- Two a year, each under a satellite antenna on a rover's roof. The part has to shield the antenna from signals reflected off the ground and the roof.
- Datum: the antenna's centre.
- Above it: the antenna, 58 mm square, with a foot 82 mm long and 14 mm wide.
- Below it: a plastic stalk whose head has nearly the same outline as that foot.
- Two 2.9 mm screws, 34 mm either side of the centre, pass down through the antenna's foot into the stalk.
- Next to one antenna stands a round mast socket, 72 mm in diameter, its centre 86 mm away.
- Signals have a wavelength of about 190 mm.
- Sun, rain and vibration; it bears only the 95 g antenna.

A shield for radio waves needs a closed sheet of metal wider than the antenna, and a disc works alike in every direction. I make it 98 mm across, about half a wavelength. It stands out 8 mm beyond the ends of the antenna's foot.

It can hardly be larger: the mast socket's wall is 50 mm from the centre, which leaves 1 mm beside the disc's 49 mm radius.

With 95 g to carry, strength doesn't matter. A 1.52 mm sheet of 5052-H32 stays flat when the screws clamp it between foot and stalk. It is laser-cut, tumbled to take off the sharp edge, and powder-coated against the weather.

The two 3.4 mm holes at ±34 mm let the antenna's own screws pass, so the disc needs no fixings of its own. It has no handed features, and one shape serves both antennas.

The part in CadQuery (millimetres):

```python
"""Ground plane."""

import cadquery as cq


def grid(xs, ys):
    return [(x, y) for x in xs for y in ys]


def both(size, centre=0):
    return (centre - size, centre + size)


SKIN = 1.52
CLEAR = {2: 2.4, 3: 3.4, 4: 4.5, 5: 5.5, 6: 6.6, 8: 9.0, 10: 10.5}
PLANE_D = 98
PUCK_SCREW = 34

plane = (
    cq.Workplane("XY")
    .circle(PLANE_D / 2)
    .pushPoints(grid(both(PUCK_SCREW), [0]))
    .circle(CLEAR[3] / 2)
    .extrude(SKIN)
)

result = plane
```
